- Skin of an upper wing on a 3 g aircraft that beats its wings 30 times a second. It must trail and twist freely behind its spar.
- Datum: the wing hinge axis for span, the spar's axis at its root for chord (aft).
- Spar: 0.5 mm rod from span 6.6 to 50 mm, swept back 2.5°.
- Stiffeners, 0.25 mm: from (7.5, 1.7) to (47.8, 18.5), and from (3.4, 4.6) to (14.8, 33.6).
- A root strip is glued under the inner edge, from span 0.8 to 2.8 mm and chord 11.2 to 27.2 mm.
- Keep clear of the lever arm, out to span 6.6 mm and 0.85 mm aft, and of a link at span 5 mm that reaches 2.4 mm aft.
- Air and inertia load: 0.03 N.
- Ten a year, counting both sides.

Weight out on a wing has to be reversed sixty times a second, so the film is as thin as can be handled: 5 µm PET. Its 1,308 mm² weigh about 9 mg; 23 µm film would weigh 42 mg. A laser cuts it flat without dragging the edge, and one outline serves both sides when turned over.

The front edge runs 0.5 mm ahead of the spar's axis, which leaves a strip to glue. The rear edge follows the stiffeners' ends: 34.1 mm aft at span 14.5 mm, then in to 18.9 mm near the tip. So each stiffener supports the edge close to where it ends.

The inner edge lies at span 0.8 mm, from chord 6.5 to 28.5 mm, and covers the whole root strip. Ahead of that the corner is cut back in steps round the arm and the link.

The model, in build123d:

```python
"""Upper film."""

from math import radians, tan
from build123d import *

FILM_T = 0.005  # wing film
UPPER_ARM = 6.6
HALF_SPAN = 50
SWEEP = 2.5
SPAR_D = 0.5
TRAILING_EDGE = ((48.1, 18.9), (18, 33.2), (14.5, 34.1))
UPPER_ROOT = 0.8
ROOT_CHORD = (6.5, 28.5)
ROOT_CUT = ((3, 4), (6.2, 2.4), (6.6, 1.1))
arm = UPPER_ARM
root = UPPER_ROOT

start, tip_back = arm + 0.2, (HALF_SPAN - arm) * tan(radians(SWEEP))
with BuildPart() as film:
    with BuildSketch(Plane.XY.offset(-FILM_T / 2)):
        Polygon((start, -SPAR_D), (HALF_SPAN, tip_back - SPAR_D), *TRAILING_EDGE, (root, ROOT_CHORD[1]), (root, ROOT_CHORD[0]),
                *ROOT_CUT, (start, ROOT_CUT[-1][1]), align=None)
    extrude(amount=FILM_T)

result = film.part
```
